- Protects the ground end of a motor shaft, with its key in place, during transport.
- The shaft end is 9 mm across and 20 long, with a 0.5 chamfer at its tip. Distances count from the motor's mounting face, where the shaft steps up to 12. A grinding relief, 0.15 deep, takes up the last 0.9 before the step.
- A key 3 wide lies from 4 to 16, and its top stands 5.7 from the axis.
- The cap goes on and comes off by hand, straight along the shaft, and must hold by itself.
- It should cover the fitted surface as far as the step.
- One per motor, 20,000 a year.

The key makes this more than a plain tube. A channel 3.5 mm wide runs up one side, its floor 6 mm from the axis at the mouth, and clears the key's top by 0.3 mm there, and by 0.1 mm at the key's far end. It ends 15.5 mm from the mouth, just past the key.

Beyond the key the bore is round again, and there a ring with a crest of 8.7 mm stretches by 3.4% over the 9 mm shaft. That is the only grip. The rest of the bore starts at 9.5 mm and tapers, yet stays over 9 mm to its end, so the cap slides on easily.

I mould it in LDPE, which stretches over the shaft and lets the core strip out of the ring. The wall is 0.85 mm and the closed end 1.6 mm. At 21 mm long, the cap stops 0.6 mm short of the step. Its mouth lies over the 0.9 mm relief, so it covers all of the fitted surface, with 0.3 mm to spare. Three short ribs stand opposite the channel.

The part in CadQuery (millimetres):

```python
"""Shaft cap. Its ring stretches over the shaft's end, ahead of the key.

z = 0 is the cap's mouth, 0.6 ahead of the motor's mounting face; z points to the shaft's tip, and the key lies toward -y.
"""

import math
import cadquery as cq

LEAD_IN = 0.5  # inside corner radius of the key's channel, at the mouth
RING_EDGE = 0.3
SHAFT_D = 9
CAP_DRAFT = 0.6
GRIP_L = 2
SLEEVE_GRIP = 0.3
SLEEVE_GRIP_UP = 17.2
SLEEVE_D, SLEEVE_L, SLEEVE_TOP, SLEEVE_BORE, SLEEVE_R = 11.2, 21, 1.6, 9.5, 1.4
CHANNEL_W, CHANNEL_OUT, CHANNEL_L = 3.5, 6, 15.5  # over the key
RIB_L, RIB_D, RIB_ANGLES = 10, 0.7, (-14, 0, 14)


def slope(degrees):
    return math.tan(math.radians(degrees))


def polar(out, degrees, side=0):
    """The point that lies so far out along a ray, and so far to its left."""
    c, s = math.cos(math.radians(degrees)), math.sin(math.radians(degrees))
    return out * c - side * s, out * s + side * c


def grip_ring(bore, draft, crest, up):
    """Three corners of a ring that stands in from a cap's tapering bore."""
    below, above = [(bore / 2 - z * slope(draft), z) for z in (up - GRIP_L / 2, up + GRIP_L / 2)]
    return [below, (crest / 2, up), above]


def channel_section(z, wall):
    """The key's channel at height z, from the axis outward."""
    more = wall - z * slope(CAP_DRAFT)
    out = CHANNEL_OUT + more
    return (
        cq.Sketch()
        .push([(0, -out / 2)])
        .rect(CHANNEL_W + 2 * more, out)
        .reset()
        .vertices()
        .fillet(LEAD_IN + more)
        .moved(cq.Location(cq.Vector(0, 0, z)))
    )


def sleeve_form(d, length, wall, radius, ring=()):
    """A tapering round with the key's channel along it: the shaft cap's inside, or with a wall its outside."""
    channel = (
        cq.Workplane("XY")
        .placeSketch(channel_section(0, wall), channel_section(CHANNEL_L + wall, wall))
        .loft(ruled=True)
    )
    return (
        cq.Workplane("XZ")
        .polyline([(0, 0), (d / 2, 0), *ring, (d / 2 - length * slope(CAP_DRAFT), length), (0, length)])
        .close()
        .revolve(360, (0, 0), (0, 1))
        .faces(">Z")
        .edges()
        .fillet(radius)
        .union(channel)
    )


def shaft_cap_room():
    return sleeve_form(SLEEVE_BORE, SLEEVE_L - SLEEVE_TOP, 0, RING_EDGE, grip_ring(SLEEVE_BORE, CAP_DRAFT, SHAFT_D - SLEEVE_GRIP, SLEEVE_GRIP_UP))


rib = cq.Solid.makeCone(RIB_D / 2 + RIB_L * slope(CAP_DRAFT), RIB_D / 2, RIB_L)
ribs = (
    cq.Workplane("XY")
    .pushPoints([polar(SLEEVE_D / 2 - RIB_L * slope(CAP_DRAFT), 90 + a) for a in RIB_ANGLES])
    .eachpoint(lambda loc: rib.moved(loc))
)

result = (
    sleeve_form(SLEEVE_D, SLEEVE_L, (SLEEVE_D - SLEEVE_BORE) / 2, SLEEVE_R)
    .union(ribs)
    .cut(shaft_cap_room())
)
```
